This fork carries the roller at one end of a pool robot and swivels in the robot's tray. Datum: the floor under the swivel axis, z up, in mm.

The tray has a 14.3 bore from z 46, ending in a step at z 50, then a bore that narrows from 11.6 to 11.3 at z 66. Above that a sprung catch, 2.8 thick with a 6.6 opening, holds the fork up. The tray's underside round the bore is at z 46, in a recess of radius 20.3, whose corner is rounded to a radius of 1. A slot 3.2 wide at radius 14.5 must limit the swing; the same fork also fits a locking hole of that size.

The roller is 20 wide, with its axis at z 20 straight under the swivel. It is 40 in diameter only at a narrow rim, which runs on the floor 9 to one side of the swivel axis, next to the pin's head; the rest is about 35. Its pin has an 8 shank and a 6.6 snap tip; from head to barb it grips 26.1.

Worst load is 120 N, when the robot is set down full of water on one roller. We need 200,000 a year.

The fork turns in a plastic bore, in water, without grease, and its neighbours snap onto it. Acetal suits both, and injection moulding makes it in one piece.

The load goes through the 14 mm collar onto the tray's step: 120 N on about 47 mm² is 2.5 MPa on average. But the roller's rim stands 9 mm off the axis, beyond the collar, so the load presses on one side of the step. On a quarter of it that is 10 MPa, and the tray's ABS yields at about 40. The middle of that quarter lies 5.8 mm out; the remaining 120 × 3.2 = 384 N mm tilts the fork in its play, until the collar bears on the mouth of its bore and the stem's top on the narrow end of its own, 19 mm apart, with some 20 N each. In steady running the top plate stays about 0.2 mm clear of the tray, nearest at the recess's rounded corner, so it does not rub at a large radius. A hard bump from ahead can tilt the stem in its play and bring the plate's edge right up to that corner. An 11 mm stem leads to a 6.5 mm neck for the catch. A 3 mm index pin stands at radius 14.5.

The cheeks are about 3 mm thick and leave the roller some 0.6 mm a side at its axis. One hole is 8.1 mm, the other 6.7 mm with a 1 mm recess, where the pin's barb catches.

The mould parts between the cheeks. A slide from below forms their gap and hollows the stem, which keeps the stem from being a thick lump that would sink.

CAD program (FreeCAD, mm):

```python
"""Caster fork. The swivel is z and the roller's axis x; the index pin stands toward -y."""

import math
import FreeCAD as App
import Part
from FreeCAD import Vector

DRAFT = 1
SLOPE, PIN_SLOPE = math.tan(math.radians(DRAFT)), math.tan(math.radians(0.6))
ROLLER_R = 20
ROLLER_PIN_D = 8
PIN_TIP_D = 6.6
PIN_RECESS = 1
CHEEK_X, CHEEK_T, CHEEK_W, FORK_PLATE_Z, FORK_PLATE_T = 10.5, 3, 24, 46, 3.3
COLLAR_D, COLLAR_Z, STEM_D, STEM_Z, NECK_D, NECK_Z, STEM_HEAD_D = 14, 50, 11, 66, 6.5, 69, 9  # the caster's stem and index pin
INDEX_R, INDEX_D, TOWER_R = 14.5, 3, 20.3


def rectangle(width, length, z):
    x, y = width / 2, length / 2
    return Part.makePolygon([Vector(-x, -y, z), Vector(x, -y, z), Vector(x, y, z), Vector(-x, y, z), Vector(-x, -y, z)])


def rod(start, end, d, slope=0.0):
    """A cylinder, or with a slope a cone that is d across at its end and thicker at its start."""
    start = Vector(*start)
    way = Vector(*end) - start
    if slope:
        return Part.makeCone(d / 2 + slope * way.Length, d / 2, way.Length, start, way)
    return Part.makeCylinder(d / 2, way.Length, start, way)


def block(x, y, z):
    return Part.makeBox(x[1] - x[0], y[1] - y[0], z[1] - z[0], Vector(x[0], y[0], z[0]))


def section(points, y=0):
    """A face in the xz plane, at y."""
    return Part.Face(Part.makePolygon([Vector(x, y, z) for x, z in points + points[:1]]))


def fork_room():
    """The gap between the cheeks and the hollow of the stem."""
    width, length, root = 2 * CHEEK_X + 1, 44, -20
    inset = 2 * PIN_SLOPE * (under - root)
    gap = Part.makeLoft([rectangle(width, length, root), rectangle(width - inset, length - inset, under)], True, True)
    return gap.multiFuse([
        rod((0, 0, under - 1), (0, 0, STEM_Z - 2.5), 5.6, 2 * SLOPE),
        rod((0, 0, STEM_Z - 3), (0, 0, NECK_Z + 1), 2.6),
    ])


outer, under = CHEEK_X + CHEEK_T, FORK_PLATE_Z - FORK_PLATE_T

x, r = CHEEK_X - 1, CHEEK_W / 2 - 1
left, right = Vector(x, -r, ROLLER_R), Vector(x, r, ROLLER_R)
top_right, top_left = Vector(x, CHEEK_W / 2, under + 1), Vector(x, -CHEEK_W / 2, under + 1)
profile = Part.Wire([
    Part.Arc(left, Vector(x, 0, ROLLER_R - r), right).toShape(),
    Part.LineSegment(right, top_right).toShape(),
    Part.LineSegment(top_right, top_left).toShape(),
    Part.LineSegment(top_left, left).toShape(),
])
cheek = Part.Face(profile).extrude(Vector(CHEEK_T + 1, 0, 0))
cheek = cheek.fuse(block((outer - 1, outer + 1.5), (-1, 1), (28, under + 1)))

plate = section([(-20, under), (20, under), (20, FORK_PLATE_Z - 0.7), (0, FORK_PLATE_Z - 0.4), (-20, FORK_PLATE_Z - 0.7)], -20).extrude(Vector(0, 40, 0))  # clear of the tray: the collar takes the load
plate = plate.common(rod((0, 0, 40), (0, 0, 50), 2 * TOWER_R - 1.2))
plate = plate.common(block((-outer - 1.5, outer + 1.5), (-25, 25), (40, 50)))

stem = section([
    (0, under + 1), (COLLAR_D / 2, under + 1), (COLLAR_D / 2, COLLAR_Z - 0.1), (STEM_D / 2, COLLAR_Z),
    (STEM_D / 2, STEM_Z - 0.6), (STEM_D / 2 - 0.5, STEM_Z - 0.1), (NECK_D / 2, STEM_Z), (NECK_D / 2, NECK_Z),
    (STEM_HEAD_D / 2, NECK_Z + 0.05), (STEM_HEAD_D / 2, NECK_Z + 1.5), (STEM_HEAD_D / 2 - 1.5, NECK_Z + 3), (0, NECK_Z + 3.1),
]).revolve(Vector(0, 0, 0), Vector(0, 0, 1), 360)

index_pin = rod((0, -INDEX_R, under + 1), (0, -INDEX_R, FORK_PLATE_Z + 7), INDEX_D)

fork = plate.multiFuse([cheek, cheek.mirror(Vector(0, 0, 0), Vector(1, 0, 0)), stem, index_pin]).removeSplitter()
fork = fork.cut(fork_room())
for x0, x1, d in ((-20, 0, ROLLER_PIN_D + 0.1), (0, 20, PIN_TIP_D + 0.1), (outer - PIN_RECESS, 20, 11)):
    fork = fork.cut(rod((x0, 0, ROLLER_R), (x1, 0, ROLLER_R), d))

result = fork.removeSplitter()
Part.show(result)
```
